Fine swarf must stay out of a greased ball guide. We need a wiper for each end, 2,400 a year.

The wiper sits on the outer face of a 0.5 mm stainless plate that is fixed to the guide. Take the centre plane and the ball height as datum. The moving table wraps round the plate with a channel 29 mm wide, roof at z 4, and a round race for 3 mm balls in each side at z 0, y ±14.2. At the root of each race runs a slot for a wire, 1.2 mm wide and out to y ±16.7. The table's sides end at z -3; from z -4.5 down stands a fixed channel, also 29 mm wide. The plate follows channel and races, but not the slots, 0.6 mm inside them (0.9 mm at the races' deepest point) and ends at z -6.7, just above a fixed seat. Two screws with 4.7 mm heads clamp the plate at y ±3, z -0.5, and must bear on bare steel.

The table slides both ways at 150 mm/s. Drag should stay at a few newtons. Along the travel there is 3.5 mm of room beyond the plate.

Nitrile stands grease and wipes well, and moulding it straight onto the primed plate saves a joint and a clamping frame.

The scraper is a thin bead along the plate's rim, 1.3 mm wide and 0.8 mm high, shaped like an upside-down U. It is open at the bottom, where nothing slides, and its middle is empty, so the screw heads press on steel and not on rubber.

A lip rises from the bead to 2.3 mm in all. It is 1 mm thick and leans outward, from 0.6 mm inside the channel to 0.1 mm oversize at its edge. The table folds it back, so it wipes with its edge at low force; I estimate 2 N, to be tested. A round tongue on each side follows the table's race. Alone it would miss the slot at the race's root: it ends at y ±15.8 and would leave an opening 1.2 mm wide and 0.9 mm deep on each side, through which swarf reaches the balls. So each tongue has a nib that fills the slot, at the lip's edge 1.4 mm wide and out to y ±16.8, 0.1 mm oversize like the lip. It starts 0.6 mm wide inside the tongue and widens toward the edge, so that it too wipes with its edge. The nibs lengthen the wiping edge, which ends with the table's sides at z -3, by 10%, from 45 to 49 mm, and the drag test must include them. Swarf can also come in sideways, through the 1.5 mm gap under the table's sides; no end wiper stops that. The mould's flash stays on the lip's end face.

The part in build123d (millimetres):

```python
"""Scraper. A nitrile bead with a folding lip, bonded to the rim of its plate; the screws bear on bare steel.

The solid's x and y are the brief's y and z; its z runs along the travel, outward from the plate's outer face.
SEAT_Z, BALL_Z and ROOF_Z are heights above the product's base.
"""

from build123d import *

SEAT_Z = 53
CHANNEL_W, ROOF_Z, ROOF_R = 29, 64, 1
BALL_D = 3
BALL_Z = 60
RACE_Y = 14.2
END_GAP = 0.3
WIRE_SLOT_W, WIRE_SLOT_DEPTH = 1.2, 1  # the slot at the root of the table's race
SCRAPER_PLATE_GAP = 0.6
SCRAPER_W, SCRAPER_T, SCRAPER_H = 1.3, 0.8, 2.3  # the bonded bead, and the height of its lip
SCRAPER_LIP, SCRAPER_SQUEEZE = 1, 0.1  # the lip leans outward and wipes with its edge; the table folds it back with about 2 N


def symmetric(half):
    """Sketch of an outline from the corners of its right half, bottom to top."""
    with BuildSketch() as outline:
        Polygon(*half, *[(-u, v) for u, v in reversed(half)], align=None)
    return outline.sketch


def scraper_outline(gap, z=0, tongues=True):
    """The table's channel, with a tongue for each race, less a gap at the roof and sides."""
    side = CHANNEL_W / 2 - gap
    with BuildSketch(Plane.XY.offset(z)) as outline:
        add(symmetric([(side, SEAT_Z + END_GAP - BALL_Z), (side, ROOF_Z - BALL_Z - gap)]))
        fillet(outline.vertices().group_by(Axis.Y)[-1], ROOF_R)
        if tongues:
            with PolarLocations(-min(side, RACE_Y), 2):
                Circle(BALL_D / 2 - gap)
    return outline.sketch


def nib_outline(reach, width, z):
    """A bar from nib to nib; only its ends stand out of the tongues."""
    with BuildSketch(Plane.XY.offset(z)) as outline:
        Rectangle(2 * reach, width)
    return outline.sketch


def scraper_room():
    lip = [(SCRAPER_PLATE_GAP + SCRAPER_LIP, SCRAPER_T), (SCRAPER_LIP - SCRAPER_SQUEEZE, SCRAPER_H)]
    with BuildPart() as room:
        extrude(scraper_outline(SCRAPER_PLATE_GAP + SCRAPER_W, tongues=False), SCRAPER_T)
        loft([scraper_outline(gap, z, tongues=False) for gap, z in lip], ruled=True)
    return room.part


with BuildPart() as scraper:
    extrude(scraper_outline(SCRAPER_PLATE_GAP), SCRAPER_T)
    loft([scraper_outline(SCRAPER_PLATE_GAP, SCRAPER_T), scraper_outline(-SCRAPER_SQUEEZE, SCRAPER_H)], ruled=True)
    # Nibs that fill the slots; they start inside the tongues and lean outward with the lip
    nib_reach = RACE_Y + BALL_D / 2 + WIRE_SLOT_DEPTH + SCRAPER_SQUEEZE
    loft([nib_outline(RACE_Y, WIRE_SLOT_W / 2, SCRAPER_T), nib_outline(nib_reach, WIRE_SLOT_W + 2 * SCRAPER_SQUEEZE, SCRAPER_H)], ruled=True)
    add(scraper_room(), mode=Mode.SUBTRACT)

result = scraper.part
```
